- Keeps a worm wheel's hub and a ball bearing apart on a gearbox output shaft.
- Measured along the shaft from the hub's end face: the bearing's inner ring begins at 8 mm.
- The shaft is 20 mm in diameter here.
- The hub face is 34 mm across. Its 22 mm bore is chamfered to 23 mm at the face, and a 6 mm wide keyway, 2.8 mm deep, runs out through it. The bearing's inner ring is 27 mm across, and nothing may touch the shield or outer ring beyond it.
- Axial push up to 270 N; it turns with the shaft at 140 rpm.
- Runs in gear oil.
- 4,000 needed a year.

Only the two end faces do any work, so this is a plain ring, turned from free-cutting steel tube, parted off and faced to 8 mm. The length sets where the wheel sits against its bearing, and is the size to hold.

A 20.2 mm bore slides over the ground journal without marking it. The outside is 26 mm, which stays 0.5 mm inside the edge of the inner ring all round, so the ring pushes on nothing that stands still. The smaller contact is at the hub, from its 23 mm chamfer out to 26 mm and less the keyway: π/4 × (26² − 23²) − 6 × 1.5 = 106 mm², and 270 N gives 2.5 MPa. Strength therefore decides nothing and the steel needs no hardening. Small 0.3 mm chamfers at both ends of the bore make it easy to thread on, either way round.

The part in build123d (millimetres):

```python
"""Spacer."""

from math import dist
from build123d import *

MAIN_BORE = 20
WHEEL_HUB_W = 26
BEARING_X = 21                  # inner face of the bearing, from the middle of the wheel
COLLAR_D = 25


def chamfered(points):
    """A contour in which each point that has a third number is broken by that much."""
    out = []
    for k, (a, b, *size) in enumerate(points):
        for other in (points[k - 1], points[(k + 1) % len(points)]) if size else [None]:
            share = size[0] / dist((a, b), other[:2]) if other else 0
            out.append((a + (other[0] - a) * share, b + (other[1] - b) * share) if other else (a, b))
    return out


def outline(points, plane=Plane.XY):
    """A closed sketch in which each point that has a third number is rounded with that radius."""
    with BuildSketch(plane) as sketch:
        corners = [p[:2] for p in points]
        anticlockwise = sum(a[0] * b[1] - b[0] * a[1] for a, b in zip(corners, corners[1:] + corners[:1])) > 0
        Polygon(*(corners if anticlockwise else corners[::-1]), align=None)
        for a, b, *radius in points:
            if radius:
                fillet(sketch.vertices().sort_by_distance((a, b, 0))[0], radius[0])
    return sketch.sketch


def section(points):
    """The half section (radius, z) of a turned shape, with its chamfers."""
    return outline(chamfered(points), Plane.XZ)


SPACER_L, SPACER_BORE = BEARING_X - WHEEL_HUB_W / 2, MAIN_BORE + 0.2

with BuildPart() as spacer:
    revolve(section([(SPACER_BORE / 2, 0, 0.3), (COLLAR_D / 2 + 0.5, 0), (COLLAR_D / 2 + 0.5, SPACER_L), (SPACER_BORE / 2, SPACER_L, 0.3)]), Axis.Z)

result = spacer.part
```
